Two PC-ABS fuselage shells, 1.2 mm thick, meet edge to edge along the centre line of a drone's deck. Something must back that joint from inside and tie the halves together.

- The deck's inner face is at height 403.8 on the centre line and falls 3° to each side. It is level from y −500 aft, and dips ahead of that. An intake lining begins at y 358.
- Six cross frames, 3 mm thick, have front faces at y −465, −414, −354, −154, −46 and 184. Each is open at the top with a slot 12.3 wide, floor at height 401.0. The part should locate them.
- A one-legged landing twists the fuselage with 40 N m, up to 2.7 N per mm along the joint.
- It sees a sunlit van and frost, −10 to 45 °C, bonded over its whole length.
- 120 a year.

A long bond between unlike materials would be worked by every hot day, so the strip is the shells' own PC-ABS. It is flat, 2 mm thick, and milled from sheet: a laser would melt and char PC-ABS of this thickness, and draw hydrogen cyanide from the ABS. A 1 mm cutter would leave a radius of 0.5 mm in the notches' inner corners, which the edges of a centred frame would clear by only 0.005 mm. So at each of these corners it runs on 0.5 mm into the shoulder, along the strip: the frames keep their 0.15 mm of play on each face, and the neck its 12 mm.

At 20 mm wide it laps each shell by 10 mm. The 2.7 N/mm of shear then puts 0.27 MPa on the glue. A flat strip suits the 3° deck: with its top at 403.15 the glue is 0.65 mm thick at the seam and about 0.13 mm at the edges.

It runs from y −500 to 355, 855 mm, which keeps it on the level part of the deck and 3 mm short of the intake's lining. At each frame two notches, 3.3 mm long and 4 mm deep, leave a 12 mm neck. The neck drops into the frame's slot and the shoulders hold the frame's station.

The part in build123d (millimetres):

```python
"""Seam strip: x and y as on the aircraft; its underside, here on z = 0, lies at height 401.15."""

from build123d import *

BOND = 0.15  # glue line
PLAY = 2 * BOND  # in the notches, over the frame's thickness
SUBTRACT = Mode.SUBTRACT
PLY = 3
NOSE_FRAME, BAY_FRAMES, BATTERY_FRAME, TAIL_FRAME = -563, (-354, -154, 184), -46, 598  # front faces
STRIP, STRIP_NECK, STRIP_RUN = (20, 2), 12, (-500, 355)
SPAR_Y = (-425, 461)
JOINER_HALF = 11
PIN_AT = ((-30, 3), (-32, 3))
LUG_WALL = 7
SPAR_FRAME = [y + JOINER_HALF for y in SPAR_Y]
LUG_FRONT = [y - LUG_WALL for y, _ in PIN_AT]
BOX_FRAME = [y + lugs - PLY for y, lugs in zip(SPAR_Y, LUG_FRONT)]
FRAMES = sorted([NOSE_FRAME, *BAY_FRAMES, BATTERY_FRAME, *BOX_FRAME, *SPAR_FRAME, TAIL_FRAME])
widths = (STRIP[0], STRIP[0])
neck = STRIP_NECK
run = STRIP_RUN

with BuildPart() as strip:
    with BuildSketch():
        Polygon((widths[0] / 2, run[0]), (widths[1] / 2, run[1]), (-widths[1] / 2, run[1]), (-widths[0] / 2, run[0]), align=None)
        with Locations(*[(side * (neck / 2 + 5), y + PLY / 2) for y in FRAMES if run[0] <= y < run[1] for side in (1, -1)]):
            Rectangle(10, PLY + PLAY, mode=SUBTRACT)
    extrude(amount=STRIP[1])

result = strip.part
```
